This lever carries the foot of a climbing prosthesis and swings 32° in the shank's fork. Datum: ankle axis, sole level; x rearward, z up, angles from x.

- **Fork:** 12 mm wide; thrust washers 11.1 mm apart.
- **Bearings:** 17 mm outside, 21 × 1 mm flanges.
- **Spring:** end radius 6.8, centre x −17.4, z 7.6; 4 kN.
- **Buffer bar:** 11 × 9 × 16, squeezed to 12 mm with 4 kN at a 19 mm arm, below the axle.
- **Fixed anvil:** from 221° to 248°, radii 12.5 to 26.7, pushes the buffer; a 6.4 mm bumper meets its back.
- **Faces for the shank's stops:** 67° radius (toe down); 5 mm past the 172° radius (toe up).
- **Cord hook:** 2.8 mm wire at x 21, z 30.
- **Keel:** mortise 25.9 × 11.1, floor z −112; M6 screws at x −40.3 and −28.3.
- **Loads:** 1 kN at toe, x −73, z −123, straight up the leg with the foot 32° toe-up (127 N m about the ankle), or square to the sole at heel, x 58; 300 N sideways at toe.
- 100 a year.

Nearly everything lies in one plane, so the link is a plate part: 7075, milled from two sides and anodised. At 11 mm it just clears the washers.

The hub has to hold bearings, spring, buffer and two stops. I cut it back to a neck of 12.2 mm radius under spring and anvil, which leaves 3.7 mm of metal round the bearings and about 1.4 mm round their flanges. It thickens towards the toe-down stop, whose root gets a 5 mm radius because the heel load bends it there. The spring's round end rocks in a matching cup. Below the axle, a curved slot grips the buffer at one end and the bumper at the other.

From the hub, the lever curves forward and sweeps into an upright tenon on a 20 mm radius at the back, without a notch. Shallow side pockets leave a 6.6 mm web inside 5.5 mm rims.

The cord pulls lightly, so its lug is only 3 mm thick, with a 7 mm hole. Two holes tapped 11.5 mm deep take the keel's screws.

The model, in CadQuery:

```python
"""Foot link."""

import math
import cadquery as cq

TRAVEL = 32  # from the sole level to the toe-up stop
HUB_R = 28.5
LINK_T = 11
BUSH_D = 17
FLANGE_T = 1
FLANGE_SEAT_D = 21.5
LEAD_IN = 0.3
STOP_AT = 140
STOP_AHEAD = 5
SHOULDER_AT = 67  # the toe-down stop faces of link and fork lie on this radial plane
NECK_R, NECK_SWELL = 12.2, 2  # what is left of the link's hub between its two stops; it thickens towards the toe-down stop
BUMPER_D = 6
BUMPER_SUNK = 1.5  # its middle lies so far behind the front end of the link's slot, where the anvil's back meets it
BAR_W = 11
SPRING_ARM = 18.3
SPRING_CUP_R = 6.8  # the spring's round end rocks in this cup of the link, whose middle swings evenly about the shank's radial plane at STOP_AT
SPRING_CUP_AHEAD = math.sqrt((NECK_R + SPRING_CUP_R) ** 2 - SPRING_ARM ** 2)
BUFFER_L = 12
BUFFER_ARM = 19
BUFFER_SEAT_L, BUFFER_GRIP, BUFFER_FLARE = 3.5, 0.2, 2.5  # it lies under the axle, in a slot of the link whose end grips it
SLOT_TO, SLOT_CORNER_R, SLOT_END_R = 27, 2.2, 5
ANVIL_AT = 248
ANVIL_SWEEP = 27
ANVIL_PLAY = 0.3
SLOT_END = -ANVIL_SWEEP - TRAVEL - math.degrees(ANVIL_PLAY / NECK_R)  # from the anvil's face on the toe-up stop
POCKET_RIM_R = 1
SHOE_SCREW_D = 6
SHOE_TAP_L = 11.5
LUG_AT, LUG_R, LUG_HOLE_D, LUG_T, LUG_EDGE_R, LUG_BLEND_R, LUG_ROOT_R = (21, 30), 6.5, 7, 3, 1, 6, 29.2
LINK_HUB_R, LINK_EDGE_R = 29.5, 4
LINK_BACK_FROM = -14  # angle on the hub where the rear edge leaves it
LINK_BACK = [(168, -31), (20, 45)]  # radius and sweep of each arc; both edges sweep into the upright tenon without a notch
LINK_FRONT = [(296, -11), (90, -19), (14, 30)]
NOSE_RISE, NOSE_R = 10, 10  # the front edge runs straight on up to the toe-up stop
RELIEF_R, RELIEF_UNDERCUT = 5, 2  # at the root of the toe-down stop
TENON_END = -112
LINK_RIM_W, LINK_POCKET_DEPTH, LINK_POCKET_HUB_R = 5.5, 2.2, 35.5
LINK_POCKET_CORNER_R, LINK_POCKET_FLOOR_R, LINK_POCKET_RUN_ON = 2.2, 1, 6  # its rear wall runs so many degrees further than the link's edge
SHOE_SCREW_PITCH = 12  # evenly about the tenon's middle, where it is bent least


def polar(radius, angle, centre=(0, 0)):
    a = math.radians(angle)
    return cq.Vector(centre) + cq.Vector(radius * math.cos(a), radius * math.sin(a))


def turned(x, y, angle):
    """The point (x, y), turned about the axle."""
    return polar(x, angle) + polar(y, angle + 90)


def side_plane(height):
    """A plane across the axle, at that height from the middle towards the outer side."""
    return cq.Workplane("XZ", origin=(0, -height, 0))


def arc_chain(start, heading, arcs):
    """Arcs that flow one from the other, each given by its radius and its sweep to the left.

    Returns the start, then the middle and the end of each arc.
    """
    points = [cq.Vector(start)]
    for radius, sweep in arcs:
        inward = heading + math.copysign(90, sweep)
        centre = polar(radius, inward, points[-1])
        points += [polar(-radius, inward + sweep * k / 2, centre) for k in (1, 2)]
        heading += sweep
    return points


def draw_arcs(profile, points):
    """Draw a chain of arcs on from its first point."""
    for middle, end in zip(points[1::2], points[2::2]):
        profile = profile.threePointArc(middle, end)
    return profile


def link_edge():
    """The link's rounded edge in the side view: its front, its nose, and over the hub and down the back."""
    front = arc_chain(polar(LINK_HUB_R, 180), 270, LINK_FRONT)
    turn = 2 * math.degrees(math.atan(NOSE_RISE / (LINK_HUB_R - NOSE_R)))
    nose = arc_chain((-LINK_HUB_R, NOSE_RISE), 90, [(NOSE_R, -turn)])
    back = arc_chain(polar(LINK_HUB_R, 180 - turn), 90 - turn, [(LINK_HUB_R, LINK_BACK_FROM - 180 + turn), *LINK_BACK])
    return front, nose, back


TENON_FRONT, TENON_BACK = (link_edge()[k][-1].x for k in (0, -1))
TENON_X = (TENON_BACK + TENON_FRONT) / 2
SHOE_SCREWS = [(TENON_X + side * SHOE_SCREW_PITCH / 2, 0) for side in (-1, 1)]
BUMPER_AT = turned(BUFFER_ARM, -BUMPER_SUNK, ANVIL_AT + TRAVEL + SLOT_END)


def link_blank():
    front, nose, back = link_edge()
    outline = side_plane(-LINK_T / 2).moveTo(TENON_FRONT, TENON_END).lineTo(front[-1].x, front[-1].y)
    outline = draw_arcs(outline, front[::-1]).lineTo(nose[0].x, nose[0].y)
    outline = draw_arcs(outline, nose).lineTo(back[0].x, back[0].y)
    outline = draw_arcs(outline, back).lineTo(TENON_BACK, TENON_END)
    return outline.close().extrude(LINK_T)


def link_relief():
    """What is cut from the top of the link's hub: it leaves the faces of both stops, and the spring's cup."""
    reach, angle = 2 * HUB_R, STOP_AT + TRAVEL
    cup_at, stop_from, stop_to = (turned(out, -ahead, angle) for out, ahead in ((SPRING_ARM, SPRING_CUP_AHEAD), (SPRING_ARM, STOP_AHEAD), (reach, STOP_AHEAD)))
    nose = stop_from + polar(math.sqrt(SPRING_CUP_R ** 2 - (SPRING_CUP_AHEAD - STOP_AHEAD) ** 2), angle)
    blend, neck_at, neck_r = cup_at.normalized() * NECK_R, cup_at.normalized() * -NECK_SWELL, NECK_R + NECK_SWELL
    ahead = RELIEF_R - RELIEF_UNDERCUT - neck_at.dot(polar(1, SHOULDER_AT + 90))
    root_angle = SHOULDER_AT + math.degrees(math.asin(ahead / (neck_r + RELIEF_R)))
    foot, root_at = (polar(radius, root_angle, neck_at) for radius in (neck_r, neck_r + RELIEF_R))
    root = polar(RELIEF_R, SHOULDER_AT - math.degrees(math.asin(1 - RELIEF_UNDERCUT / RELIEF_R)), root_at)
    shoulder = polar(reach, SHOULDER_AT)
    return (
        side_plane(-LINK_T)
        .moveTo(nose.x, nose.y)
        .threePointArc(polar(SPRING_CUP_R, angle + 90, cup_at), blend)
        .threePointArc(polar(neck_r, STOP_AT, neck_at), foot)
        .threePointArc(polar(RELIEF_R, -45, root_at), root)
        .lineTo(shoulder.x, shoulder.y)
        .lineTo(stop_to.x, reach)
        .lineTo(stop_to.x, stop_to.y)
        .close()
        .extrude(2 * LINK_T)
    )


def link_slot():
    """Under the axle, with x along the anvil's face on the toe-up stop: the buffer's seat, its room to bulge, and the anvil's way."""
    inner, outer = (BUFFER_ARM + side * (BAR_W - BUFFER_GRIP) / 2 for side in (-1, 1))
    mouth = BUFFER_L - BUFFER_SEAT_L
    flare = mouth - BUFFER_FLARE
    hub = polar(NECK_R, SLOT_END)
    rim_angle = math.degrees(math.asin(flare / SLOT_TO))
    rim = polar(SLOT_TO, rim_angle)
    slot = (
        side_plane(-LINK_T)
        .moveTo(hub.x, hub.y)
        .threePointArc(polar(NECK_R, SLOT_END / 2), (NECK_R, 0))
        .lineTo(NECK_R, flare)
        .lineTo(inner, mouth)
        .lineTo(inner, BUFFER_L)
        .lineTo(outer, BUFFER_L)
        .lineTo(outer, mouth)
        .lineTo(rim.x, rim.y)
        .threePointArc(polar(SLOT_TO, (rim_angle + SLOT_END) / 2), polar(SLOT_TO, SLOT_END))
        .close()
        .extrude(2 * LINK_T)
    )
    slot = slot.edges("|Y").edges(">>Z[0] or >>Z[1]").fillet(SLOT_END_R)
    slot = slot.edges("|Y").edges(">>Z[-1] or >>Z[-3]").fillet(SLOT_CORNER_R)  # all but the mouth of the seat
    return slot.rotate((0, 0, 0), (0, -1, 0), ANVIL_AT + TRAVEL)


def link_pocket():
    """It follows both edges of the link, and ends above the keel."""
    (back_r, back_sweep), (upper_r, upper_sweep), (lower_r, lower_sweep) = LINK_BACK[0], *LINK_FRONT[:2]
    back = arc_chain(polar(LINK_HUB_R - LINK_RIM_W, LINK_BACK_FROM), LINK_BACK_FROM - 90, [(back_r - LINK_RIM_W, back_sweep - LINK_POCKET_RUN_ON)])
    front = arc_chain(polar(LINK_HUB_R - LINK_RIM_W, 180), 270, [(upper_r + LINK_RIM_W, upper_sweep), (lower_r + LINK_RIM_W, lower_sweep)])
    floor = LINK_T / 2 - LINK_POCKET_DEPTH
    outline = draw_arcs(side_plane(floor).moveTo(back[0].x, back[0].y), back)
    outline = outline.lineTo(front[-1].x, back[-1].y).lineTo(front[-1].x, front[-1].y)
    pocket = draw_arcs(outline, front[::-1]).close().extrude(LINK_POCKET_DEPTH)
    pocket = pocket.cut(side_plane(0).circle(LINK_POCKET_HUB_R).extrude(LINK_T))
    # the two arcs of the front wall flow into each other
    pocket = pocket.edges("|Y").filter(lambda e: abs(e.Center().z - front[2].y) > 0.01).fillet(LINK_POCKET_CORNER_R)
    return pocket.faces(">Y").edges().fillet(LINK_POCKET_FLOOR_R)


def link_lug():
    """The lug, blended into a round that lies just inside the hub."""
    reach = math.hypot(*LUG_AT)
    along = cq.Plane(origin=(0, LUG_T / 2, 0), xDir=(LUG_AT[0], 0, LUG_AT[1]), normal=(0, -1, 0))
    return (
        cq.Workplane(along)
        .circle(LUG_ROOT_R)
        .extrude(LUG_T)
        .moveTo(reach / 2, 0)
        .slot2D(reach + 2 * LUG_R, 2 * LUG_R)
        .extrude(LUG_T)
        .edges("|Y")
        .filter(lambda e: abs(e.Center().Length - LUG_ROOT_R) < 0.01)
        .fillet(LUG_BLEND_R)
        .moveTo(reach, 0)
        .circle(LUG_HOLE_D / 2)
        .cutBlind(LUG_T)
        .faces("|Y")
        .edges()
        .fillet(LUG_EDGE_R)
    )


half = LINK_T / 2
link = link_blank().faces("|Y").edges("not <Z").fillet(LINK_EDGE_R)

# shallow pockets
pocket = link_pocket()
link = link.cut(pocket).cut(pocket.mirror("XZ"))
rims = [e for f in link.faces("<Y or >Y").vals() for e in f.innerWires()[0].Edges()]
link = link.newObject(rims).fillet(POCKET_RIM_R)

# lug for the cord
link = link.union(link_lug())

# stops, and the slot for buffer and anvil, with the seat that grips the bumper in its front end
link = (
    link.copyWorkplane(side_plane(half))
    .moveTo(BUMPER_AT.x, BUMPER_AT.y)
    .cskHole(BUMPER_D, BUMPER_D + 2 * LEAD_IN, 90)
)
link = link.cut(link_relief()).cut(link_slot())

# seat of the bushings
for side in (side_plane(half), cq.Workplane("ZX", origin=(0, half, 0))):
    link = link.copyWorkplane(side).cboreHole(BUSH_D, FLANGE_SEAT_D, FLANGE_T)
link = link.edges("%CIRCLE").filter(lambda e: abs(2 * e.radius() - BUSH_D) < 0.01).chamfer(LEAD_IN)

# tapped holes for the keel's screws
link = link.cut(
    cq.Workplane("XY", origin=(0, 0, TENON_END))
    .pushPoints(SHOE_SCREWS)
    .circle(SHOE_SCREW_D / 2)
    .extrude(SHOE_TAP_L)
)

result = link
```
